- Closes an opening in a robot base's rear face, carries its sockets and holds two circuit boards. Coolant mist, occasional knocks.
- Datum: middle of the joint face; x across, y up, depth outward.
- Base: M6 threads at x −158, 0, 158 and y ±71, under a 1 mm gasket.
- Power socket at (85, −32): opening 80 × 36, screws 103 × 32 apart. Signal socket at (−10, −40): 23 mm hole, four screws on a 40 mm circle. Air fitting M16 × 1.5 at (−135, −48).
- Brake board, 134 × 48, centred at (70, 35), M3 holes at x 0, ±62 and y ±19 from its middle: six buttons 13 mm tall, 18 apart from (25, 39), pressed from outside through a rubber skin. A guard plate, 142 × 26, holds the skin down with two M4 screws at (6, 39) and (134, 39).
- Measuring board, 120 × 74, centred at (−85, 22), M3 holes at x ±55 and y ±32 from its middle.
- An earth point inside, and a flat top for a drip shade held by two M4 screws at x ±110, depth 55.
- 1,500 a year.

One casting gives the shell, its screw bosses and the board posts together; a folded box would need each of them added. At this volume sand casting in A356 suits it, with 6 mm walls and 1.5° of draft. The outline is 344 by 168 mm, which puts the corner screws inside the wall line.

The buttons set the depths. The face lies at 88 mm and the posts are milled at 74.6 mm, so 13 mm buttons end 0.4 mm under the skin. Sand casting alone holds that face only to about ±1 mm, and a low one would leave the skin pressing on the brake buttons by up to 0.6 mm. So the face has 3 mm of stock round the buttons, over 146 by 30 mm centred at (70, 39), milled off at 88 mm. Both boards hang from posts at that one height, drilled for M3. The brake board's corner at (3, 59) would clear a screw boss at (0, 71) that starts at 10 mm radius, like the other five, by only 0.3 mm, which a sand casting can't promise; that boss starts at 9 mm, which leaves 1.3 mm. The earth post takes an M5 screw.

The six M6 heads seat at 69 mm, in deep counterbores. An 80 mm screw then passes 69 mm of box and 1 mm of gasket, and has 10 mm left for the base.

Besides the posts and screw seats, only the joint face, the face round the buttons, the top strip at y = 81 and the openings are machined. The socket screws are tapped straight into the 6 mm wall.

CAD program (build123d, mm):

```python
"""Connector box."""

import math
from dataclasses import dataclass
from functools import cache
from build123d import *

DRAFT = 1.5
STOCK = 3  # on cast faces that are machined
FINE = 1.5  # pitch of the air fitting's M16 thread
PITCH = {3: 0.5, 4: 0.7, 5: 0.8, 6: 1, 8: 1.25, 10: 1.5, 12: 1.75, 16: 2, 20: 2.5}
CLEAR = {3: 3.4, 4: 4.5, 5: 5.5, 6: 6.6, 8: 9, 10: 11, 12: 13.5, 16: 17.5}
SEAT = {3: 6.5, 4: 8, 5: 10, 6: 11, 8: 15, 10: 18, 12: 20, 16: 28}
WAYS = {"+X": (1, 0, 0), "-X": (-1, 0, 0), "+Y": (0, 1, 0), "-Y": (0, -1, 0), "+Z": (0, 0, 1), "-Z": (0, 0, -1)}
ACROSS = {"+X": "+Y", "-X": "-Y", "+Y": "-X", "-Y": "+X", "+Z": "+X", "-Z": "-X"}


def facing(way, x=0, y=0, z=0):
    """The work plane through a point that looks that way. Its y is the piece's z, or y on a level plane."""
    return Plane((x, y, z), x_dir=WAYS[ACROSS[way]], z_dir=WAYS[way])


def polar(radius, angle):
    return radius * math.cos(math.radians(angle)), radius * math.sin(math.radians(angle))


def ring(diameter, count, start=None):
    """Points evenly round a circle; they straddle the y axis unless a start angle is given."""
    first = 90 + 180 / count if start is None else start
    return [polar(diameter / 2, first + 360 * k / count) for k in range(count)]


def grid(xs, ys):
    return [(x, y) for y in ys for x in xs]


def from_behind(points):
    return [(-x, *rest) for x, *rest in points]


def rounded(x0, y0, x1, y1, r):
    return [(x0 + r, y0 + r, r), (x1 - r, y0 + r, r), (x1 - r, y1 - r, r), (x0 + r, y1 - r, r)]


BOX_SCREWS = grid((-158, 0, 158), (-71, 71))
BOX = rounded(-172, -84, 172, 84, 16)
BOX_DEPTH, BOX_WALL = 88, 6
BUTTON_ROW = 39
BUTTONS = [(25 + 18 * k, BUTTON_ROW) for k in range(6)]
POWER_INLET, SIGNAL_INLET, AIR_INLET = (85, -32), (-10, -40), (-135, -48)
BRAKE_BOARD, MEASURING_BOARD = (70, BUTTON_ROW - 4), (-85, 22)  # their middles
BRAKE_POSTS, MEASURING_POSTS = grid((-62, 0, 62), (-19, 19)), grid((-55, 55), (-32, 32))
BOARD_POSTS = [(x + u, y + v) for (x, y), posts in ((BRAKE_BOARD, BRAKE_POSTS), (MEASURING_BOARD, MEASURING_POSTS)) for u, v in posts]
POST_TOP, EARTH_POST = 74.6, (-75, -48, 70)  # the 13 mm buttons end 0.4 under their rubber skin


def belt(circles, inset=0.0):
    """The outline of a belt laid anticlockwise round circles (x, y, r); it leaves those with r < 0 outside."""
    wheels = [(Vector(x, y), r - inset) for x, y, r in circles]
    if len(wheels) == 1:
        return Wire.make_circle(wheels[0][1], Plane(wheels[0][0]))
    leave = [math.degrees(math.atan2((b - a).Y, (b - a).X) - math.acos((ra - rb) / (b - a).length))
             for (a, ra), (b, rb) in zip(wheels, wheels[1:] + wheels[:1])]
    edges = []
    for k, ((a, ra), (b, rb)) in enumerate(zip(wheels, wheels[1:] + wheels[:1])):
        wrap = (leave[k] - leave[k - 1]) % (360 if ra > 0 else -360)
        arc = [a + Vector(*polar(ra, leave[k - 1] + wrap * f)) for f in (0, 0.5, 1)]
        edges += [Edge.make_three_point_arc(*arc), Edge.make_line(arc[2], b + Vector(*polar(rb, leave[k])))]
    return Wire(edges)


def slab(plane, circles, height, inset=0.0):
    return Solid.extrude(plane * Face(belt(circles, inset)), plane.z_dir * height)


def taper(plane, circles, levels):
    """A ruled solid through the same outline at levels (height, inset)."""
    return Solid.make_loft([plane.offset(z) * belt(circles, inset) for z, inset in levels], ruled=True)


def pad(plane, circles, height, edge=0, back=0, inset=0.0, draft=DRAFT):
    """A cast pad, drafted away from the plane: height in front of it, back behind it, with rounded edges."""
    lean = math.tan(math.radians(draft))
    solid = taper(plane, circles, [(z, inset + abs(z) * lean) for z in ([-back] if back else []) + [0, height]])
    ends = solid.edges().group_by(Axis(plane.origin, plane.z_dir))
    return solid.fillet(edge, ends[-1] + (ends[0] if back else [])) if edge else solid


def outline(points):
    """A face through corners (x, y) or (x, y, radius)."""
    face = Face(Wire.make_polygon([p[:2] for p in points]))
    for x, y, r in (p for p in points if len(p) == 3):
        face = face.fillet_2d(r, [face.vertices().sort_by_distance((x, y, 0))[0]])
    return face


def prism(plane, points, height):
    return Solid.extrude(plane * outline(points), plane.z_dir * height)


def spun(points, plane=Plane.XY):
    """A body of revolution about the plane's normal, from corners (r, z) or (r, z, radius)."""
    section = Plane(plane.origin, x_dir=plane.x_dir, z_dir=-plane.y_dir)
    return Solid.revolve(section * outline(points), 360, Axis(plane.origin, plane.z_dir))


def hood(circles, roof, edge, wall=0.0):
    """A cover's body on z = 0: a drafted outline under a roof line (x, z). With wall, the room inside it."""
    line = [(x, z - wall, *r) for x, z, *r in roof]
    under = prism(facing("-Y", y=400), [(line[0][0], -50), *line, (line[-1][0], -50)], 800)
    solid = (pad(Plane.XY.offset(-STOCK), circles, 100, inset=wall) & under).solid()
    brim = [e for e in solid.edges() if e.bounding_box().min.Z > 0 and
            sum(f.normal_at().Z > 0.5 for f in solid.faces() if e in f.edges()) == 1]
    return solid.fillet(edge - wall, brim)


@dataclass
class Flat:
    """A face milled down to the plane inside box (x0, y0, x1, y1)."""
    plane: Plane
    box: tuple
    stock: float = STOCK + 1

    def cuts(self):
        return [slab(self.plane, rounded(*self.box, 10), self.stock)]


@dataclass
class Holes:
    """Drilled holes below the plane. thread: tapped M d so deep. seat: counterbored so wide from above down to the plane."""
    plane: Plane
    points: list
    d: float
    depth: float
    thread: float = 0
    seat: float = 0
    above: float = 0
    reamed: bool = False
    pitch: float = 0

    def cuts(self):
        r = (self.d - self.pitch) / 2
        top = max(self.seat, self.d) / 2
        wall = [(r, -self.thread), (self.d / 2, -self.thread)] if 0 < self.thread < self.depth else [(self.d / 2, -self.depth)] * bool(self.thread)
        mouth = [(self.d / 2, 0), (top, 0)] if self.seat else []
        hole = spun([(0, -self.depth - r * math.tan(math.radians(20))), (r, -self.depth), *wall, *mouth, (top, self.above), (0, self.above)])
        return [place * hole for place in self.places()]

    def places(self, lift=0.0):
        return [self.plane.location * Pos(x, y, lift) for x, y in self.points]

    def threads(self):
        return [{"male": False, "d": self.d, "pitch": self.pitch, "from": list(a.position), "to": list(b.position)}
                for a, b in zip(self.places(), self.places(-self.thread))]


def tapped(plane, points, size, thread, pitch=None, **more):
    return Holes(plane, points, size, thread + math.ceil(2.5 * PITCH[size]), thread, pitch=pitch or PITCH[size], **more)


def passed(plane, points, size, depth, sunk=0):
    """Clearance holes for screws whose heads bear on the plane, sunk so far under the face."""
    return Holes(plane, points, CLEAR[size], depth, seat=SEAT[size] if sunk else 0, above=sunk)


def machine(work):
    """Cuts a piece's faces, seats and holes from the part that is being built."""
    if work:
        add([cut for feature in work.values() for cut in feature.cuts()], mode=Mode.SUBTRACT)


def cover_casting(circles, roof, edge, wall, bosses):
    """A cast cover's skin and its room, with bosses (x, y, radius, from z) that hang from its roof."""
    with BuildPart() as room:
        add(hood(circles, roof, edge, wall))
        add([pad(Plane.XY.offset(z), [(x, y, r)], 100, draft=-DRAFT) for x, y, r, z in bosses], mode=Mode.SUBTRACT)
    return hood(circles, roof, edge), room.part


def cover(skin, room, work):
    with BuildPart() as casting:
        add(skin)
        add(room, mode=Mode.SUBTRACT)
        machine(work)
    return casting.part


@cache
def box_casting():
    bosses = [(x, y, 9 if (x, y) == (0, 71) else 10, -STOCK) for x, y in BOX_SCREWS]  # the slim one clears the brake board's corner
    bosses += [(x, y, 3.5, POST_TOP - 2) for x, y in BOARD_POSTS]
    bosses += [(*EARTH_POST[:2], 7, EARTH_POST[2] - 2), (-110, 76, 8, -STOCK), (110, 76, 8, -STOCK)]
    shell, room = cover_casting(BOX, [(-200, BOX_DEPTH), (200, BOX_DEPTH)], 10, BOX_WALL, bosses)
    with BuildPart() as skin:
        add(shell)
        add(pad(Plane.XY.offset(BOX_DEPTH - 2), rounded(-3, BUTTON_ROW - 15, 143, BUTTON_ROW + 15, 10), 2 + STOCK))  # stock round the buttons
    return skin.part, room


BOX_WORK = {
    "seam": Flat(facing("-Z"), (-176, -88, 176, 88)),
    "posts": tapped(facing("-Z", z=POST_TOP), from_behind(BOARD_POSTS), 3, 8, seat=12, above=3),
    "earth": tapped(facing("-Z", *EARTH_POST), [(0, 0)], 5, 11, seat=18, above=3),
    "screws": passed(facing("+Z", z=69), BOX_SCREWS, 6, 71, 20),
    "button face": Flat(facing("+Z", z=BOX_DEPTH), (-6, BUTTON_ROW - 18, 146, BUTTON_ROW + 18)),  # left as cast, it could keep the buttons pressed
    "buttons": Holes(facing("+Z", z=BOX_DEPTH), BUTTONS, 13, 8),
    "guard": tapped(facing("+Z", z=BOX_DEPTH), [(6, BUTTON_ROW), (134, BUTTON_ROW)], 4, 8),
    "power": Flat(facing("+Z", *POWER_INLET, BOX_DEPTH - BOX_WALL - 1), (-40, -18, 40, 18), 8),
    "power screws": tapped(facing("+Z", *POWER_INLET, BOX_DEPTH), grid((-51.5, 51.5), (-16, 16)), 4, 8),  # Han 16 B cut-out
    "signal": Holes(facing("+Z", z=BOX_DEPTH), [SIGNAL_INLET], 23, 8),
    "signal screws": tapped(facing("+Z", *SIGNAL_INLET, BOX_DEPTH), ring(40, 4), 4, 8),
    "air": tapped(facing("+Z", z=BOX_DEPTH), [AIR_INLET], 16, 11, FINE),
    "roof": Flat(facing("+Y", y=81), (-176, 30, 176, 92), 4),
    "roof screws": tapped(facing("+Y", y=81), [(-110, 55), (110, 55)], 4, 9),
}

result = cover(*box_casting(), BOX_WORK)
```
